The right column carries one end of a milling machine's crossbeam. Measure from the middle of its foot's rear edge: x outward, y back, z up.

Below is the bed's flat top, which ends at x 82 and runs from y -270 to 5. M16 screws rise 26 mm into the foot at x -48 and 40, y -43 and -228. 10 mm dowels stand at x -4, y -40 and -227.

The beam rests at z 415. M12 screws enter 19 mm from above at x -48 and 40, y -17 and -69, and 18 mm at (45, -125). Another goes up into the beam at (-60, -96), reached from the inner side. A dowel at (-4, -60) stands true to the foot's rear one within 0.05.

Keep outside x -88 for the table, and behind y -150 in the top 40 mm for the head.

The cut is 2,000 N any way at y -310, z 230; stiffness governs. 120 a year.

The foot wants depth and the top must stay slim. So the column is 265 mm deep below, which spreads the M16 screws 185 mm apart, and 140 mm above, with a 210 mm radius between.

Grey iron is sand cast on its side, parted at mid width. Two cores leave pockets open to the inner side, which is also the way in to the screw that goes up into the beam. A closed box would be stiffer but would shut that screw off.

Walls are 15 mm. The rib between the pockets carries the slim top's front wall straight down to the foot. From 230 mm up to the top plate, the rib thickens by 8 mm and the back wall by 15 mm, as the column gets slimmer.

The 25 mm foot plate gives the M16 about 1.5 diameters of thread. The 40 mm top plate is spot-faced from below to 36 mm for the upward screw. The front dowel hole is a slot, so the two dowels can't fight. Both ends are ground.

CAD program (CadQuery, mm):

```python
"""Right column."""

import math
import cadquery as cq

DRAFT = 1
STOCK = 5  # on the faces that are milled
EDGE_R, ROOT_R = 3, 5
DRILL_POINT = 118
LEAD_IN = 0.5  # at the mouths of tapped and reamed holes
CLAMP_D = 6.6
COLUMN_W, COLUMN_H = 160, 415
COLUMN_FOOT_DEPTH, COLUMN_TOP_DEPTH = 265, 140
BLOCK_H, FLARE_R = 180, 210
COLUMN_WALL, COLUMN_RIB, COLUMN_FOOT_PLATE, POCKET_R = 15, 20, 25, 8
COLUMN_TOP_PLATE = 40
NECK_Z, NECK_RIB, NECK_WALL = 230, 8, 15  # from this height up to the top plate, rib and back wall thicken by so much
SEAM_W, SEAM_H = 4, 1  # the parting seam down the flare
DUCT_PAD_W, DUCT_PAD_L, DUCT_PAD_H, DUCT_PAD_Z = 130, 280, 12, 165  # on the back: vises hold the casting by it, and it later takes the cable duct
FLARE_Y = -COLUMN_TOP_DEPTH - FLARE_R
FLARE_Z = BLOCK_H + math.sqrt(FLARE_R**2 - (FLARE_Y + COLUMN_FOOT_DEPTH) ** 2)
BOLT_D = 16
SCREW_D = 12
SCREW_PITCH = 1.75
SCREW_CLEAR = 14
TOP_THREAD = 22
SCREW_SEAT_D = 20
SCREW_GRIP = 36
LIP_SCREWS = [(45, -125)]  # beyond the ends of X rails 900 long, and 16 below their blocks
CORNER_SCREWS = [(-60, -96)]  # up through the column's top into the beam's face wall: it shuts the joint's inner front corner
BOLT_XS, TOP_SCREW_YS = (-48, 40), (-17, -69)
BOLT_YS = (-43, -228)  # heel and toe, so that the flare braces the column both ways
PIN_PRESS_D, PIN_SLIP_D = 9.98, 10.03  # reamed: tight below a joint, sliding above it
PIN_SEAT = 22
PIN_SLOT_L, PIN_VENT_D = 11, 6.6  # the slot's length; the hole under each dowel, for air and a punch
PIN_PILOT_D, PIN_PILOT_PAST = 9.8, 0.5  # the hole before the reamer
REAR_PIN_Y, FRONT_PIN_Y = -40, {-1: -212, 1: -227}  # left and right differ, so that neither column seats in the other's place on the bed
TOP_PIN_Y = -60  # off the screws' middle, so that none fits a beam that is back to front
DRIVER_HOLES = [(40, -96), (-26, -43), (18, -43)]  # in the column's top; under these and the corner screw's hole, the foot is screwed down for milling
COLUMN_EYES = [(10, -104)]
PIN_X = sum(BOLT_XS) / 2
FOOT_BOLTS = [(x, y) for y in BOLT_YS for x in BOLT_XS]
TOP_SCREWS = [(x, y) for y in TOP_SCREW_YS for x in BOLT_XS]
TOP_PINS = [(PIN_X, TOP_PIN_Y)]
COLUMN_CLAMPS = CORNER_SCREWS + DRIVER_HOLES


def from_above(hole, points, z):
    return cq.Compound.makeCompound([hole.val().moved(cq.Location((x, y, z))) for x, y in points])


def from_below(hole, points, z):
    return cq.Compound.makeCompound([hole.val().moved(cq.Location((x, y, z), (180, 0, 0))) for x, y in points])


def point_length(d):
    return d / 2 / math.tan(math.radians(DRILL_POINT / 2))


def tap_drill(d, pitch):
    return math.floor(10 * (d - pitch)) / 10


def drill_depth(thread, pitch):
    """The full diameter of a tapping drill goes two pitches past a blind thread."""
    return thread + 2 * pitch


def bore(*steps, mouth=0.0, pointed=True):
    """A hole from z = 0 downward through (diameter, depth) steps, with a chamfered mouth and a drill's point."""
    outline, top = [(0, 0)], 0
    for d, depth in steps:
        outline += [(d / 2 + mouth, 0), (d / 2, -mouth)] if mouth and not top else [(d / 2, -top)]
        outline.append((d / 2, -depth))
        top = depth
    outline.append((0, -top - pointed * point_length(steps[-1][0])))
    return cq.Workplane("XZ").polyline(outline).close().revolve(360, (0, 0, 0), (0, 1, 0))


def tapped(d, pitch, thread, mouth=LEAD_IN):
    return bore((d, thread), (tap_drill(d, pitch), drill_depth(thread, pitch)), mouth=mouth)


def through(d, plate, mouth=0.0):
    """A hole through a cast plate and its draft."""
    return bore((d, plate + STOCK), mouth=mouth, pointed=False)


def back_faced(d, seat_d, grip):
    """A screw's hole through a cast plate, spot-faced on the far side."""
    return bore((d, grip), (seat_d, grip + STOCK), pointed=False)


def reamed(d, depth):
    return bore((d, depth), (PIN_PILOT_D, depth + PIN_PILOT_PAST), mouth=LEAD_IN)


def pin_seat(plate):
    """A dowel's tight hole, with its vent on through the plate."""
    return reamed(PIN_PRESS_D, PIN_SEAT).union(through(PIN_VENT_D, plate))


def pin_slot(depth):
    """A slot of the sliding hole's width from z = 0 downward, long in Y, with its lead-in."""
    slot = cq.Workplane("YX").slot2D(PIN_SLOT_L, PIN_SLIP_D).extrude(depth)
    lead_in = (
        cq.Workplane("YX")
        .slot2D(PIN_SLOT_L + 2 * LEAD_IN, PIN_SLIP_D + 2 * LEAD_IN)
        .extrude(LEAD_IN, taper=45)
    )
    return slot.union(lead_in)


def pocket(mouth, depth, draft):
    """The sand that forms a cast pocket: drafted from its mouth, rounded at its floor."""
    return (
        cq.Workplane("YZ", origin=(-COLUMN_W / 2, 0, 0))
        .add(mouth)
        .toPending()
        .extrude(depth, taper=draft)
        .faces(">X")
        .edges()
        .fillet(ROOT_R)
    )


def flare_height(y, radius=FLARE_R):
    """Where an arc about the flare's centre passes y."""
    return FLARE_Z - math.sqrt(radius**2 - (y - FLARE_Y) ** 2)


def duct_pad():
    """The half of the duct pad at x > 0, its face drafted like the column's back."""
    r, low, high = DUCT_PAD_W / 2, DUCT_PAD_Z - DUCT_PAD_L / 2, DUCT_PAD_Z + DUCT_PAD_L / 2
    diagonal = r * math.sqrt(0.5)
    tilt = math.radians(DRAFT)
    face_plane = cq.Plane(
        origin=(0, DUCT_PAD_H, 0),
        xDir=(math.cos(tilt), -math.sin(tilt), 0),
        normal=(-math.sin(tilt), -math.cos(tilt), 0),
    )
    outline = (
        cq.Workplane(face_plane)
        .moveTo(0, low)
        .threePointArc((diagonal, low + r - diagonal), (r, low + r))
        .lineTo(r, high - r)
        .threePointArc((diagonal, high - r + diagonal), (0, high))
        .close()
        .val()
    )
    return cq.Solid.extrudeLinear(cq.Face.makeFromWires(outline), cq.Vector(0, -DUCT_PAD_H - COLUMN_WALL, 0))


def column_body():
    """A column's outside as cast, parted at mid width: a square block, a concave flare and a slim top."""
    front, top = -COLUMN_FOOT_DEPTH - STOCK, COLUMN_H + STOCK
    knee, neck = (front, flare_height(front)), (-COLUMN_TOP_DEPTH, FLARE_Z)
    middle = (front - COLUMN_TOP_DEPTH) / 2
    body = (
        cq.Workplane("YZ")
        .moveTo(*knee)
        .threePointArc((middle, flare_height(middle)), neck)
        .lineTo(-COLUMN_TOP_DEPTH, top)
        .lineTo(0, top)
        .lineTo(0, -STOCK)
        .lineTo(front, -STOCK)
        .close()
        .extrude(COLUMN_W / 2, taper=DRAFT)
        .faces(">X")
        .edges()
        .fillet(EDGE_R)
    )
    # Duct pad, rounded where it meets the back
    pad_root = cq.selectors.BoxSelector((EDGE_R, -EDGE_R, 0), (DUCT_PAD_W / 2 + 1, EDGE_R, COLUMN_H))
    body = body.union(cq.Workplane(obj=duct_pad())).edges(pad_root).fillet(EDGE_R)
    body = body.mirror("YZ", union=True)
    # The seam that the mould's parting leaves down the flare
    seam_plane = cq.Plane(origin=(0, *knee), xDir=(1, 0, 0), normal=(0, FLARE_Z - knee[1], knee[0] - FLARE_Y))
    seam = (
        cq.Workplane(seam_plane)
        .placeSketch(cq.Sketch().rect(SEAM_W, 2 * SEAM_H).vertices().fillet(0.8 * SEAM_H))
        .revolve(math.degrees(math.acos((knee[0] - FLARE_Y) / FLARE_R)), (0, -FLARE_R, 0), (1, -FLARE_R, 0))
    )
    return body.union(seam)


def column_mouths():
    """The mouths of the two pockets on the right column's inner side, with the upright rib between them."""
    inner_r = FLARE_R + COLUMN_WALL
    front, rib = COLUMN_WALL - COLUMN_FOOT_DEPTH, -COLUMN_TOP_DEPTH
    knee, peak = (front, flare_height(front, inner_r)), (rib, flare_height(rib, inner_r))
    middle = (front + rib) / 2
    near, far, ceiling = rib + COLUMN_RIB, -COLUMN_WALL, COLUMN_H - COLUMN_TOP_PLATE
    inner_side = cq.Workplane("YZ", origin=(-COLUMN_W / 2, 0, 0))
    front_mouth = (
        inner_side.moveTo(*knee)
        .threePointArc((middle, flare_height(middle, inner_r)), peak)
        .lineTo(rib, COLUMN_FOOT_PLATE)
        .lineTo(front, COLUMN_FOOT_PLATE)
        .close()
        .val()
    )
    rear_mouth = (
        cq.Workplane("YZ", origin=(-COLUMN_W / 2, 0, 0))
        .moveTo(near, COLUMN_FOOT_PLATE)
        .lineTo(far, COLUMN_FOOT_PLATE)
        .lineTo(far, NECK_Z)
        .lineTo(far - NECK_WALL, ceiling)
        .lineTo(near + NECK_RIB, ceiling)
        .lineTo(near, NECK_Z)
        .close()
        .val()
    )
    return [mouth.fillet2D(POCKET_R, mouth.Vertices()) for mouth in (front_mouth, rear_mouth)]


def column_pockets():
    return [pocket(mouth, COLUMN_W - COLUMN_WALL, DRAFT) for mouth in column_mouths()]


side = 1

foot_hole = through(BOLT_D, COLUMN_FOOT_PLATE, LEAD_IN)
slip_hole, slot = through(PIN_SLIP_D, COLUMN_FOOT_PLATE, LEAD_IN), pin_slot(COLUMN_FOOT_PLATE + STOCK)
top_hole, corner_hole = tapped(SCREW_D, SCREW_PITCH, TOP_THREAD), back_faced(SCREW_CLEAR, SCREW_SEAT_D, SCREW_GRIP)
press_hole = pin_seat(COLUMN_TOP_PLATE)
clamp_hole, driver_hole = through(CLAMP_D, COLUMN_FOOT_PLATE), through(SCREW_CLEAR, COLUMN_TOP_PLATE)

casting = column_body()
for hollow in column_pockets():
    casting = casting.cut(hollow)

# Foot, top and the block's front machined flat
casting = casting.intersect(
    cq.Workplane("XY")
    .box(COLUMN_W, COLUMN_FOOT_DEPTH + DUCT_PAD_H, COLUMN_H, centered=(True, False, False))
    .translate((0, -COLUMN_FOOT_DEPTH, 0))
)

# Holes in the foot
casting = (
    casting.cut(from_below(foot_hole, FOOT_BOLTS, 0))
    .cut(from_below(clamp_hole, COLUMN_CLAMPS, 0))
    .cut(from_below(slip_hole, [(PIN_X, REAR_PIN_Y)], 0))
    .cut(from_below(slot, [(PIN_X, FRONT_PIN_Y[side])], 0))
)

# Holes in the top
casting = (
    casting.cut(from_above(top_hole, TOP_SCREWS + LIP_SCREWS + COLUMN_EYES, COLUMN_H))
    .cut(from_above(corner_hole, CORNER_SCREWS, COLUMN_H))
    .cut(from_above(driver_hole, DRIVER_HOLES, COLUMN_H))
    .cut(from_above(press_hole, TOP_PINS, COLUMN_H))
)

result = casting
```
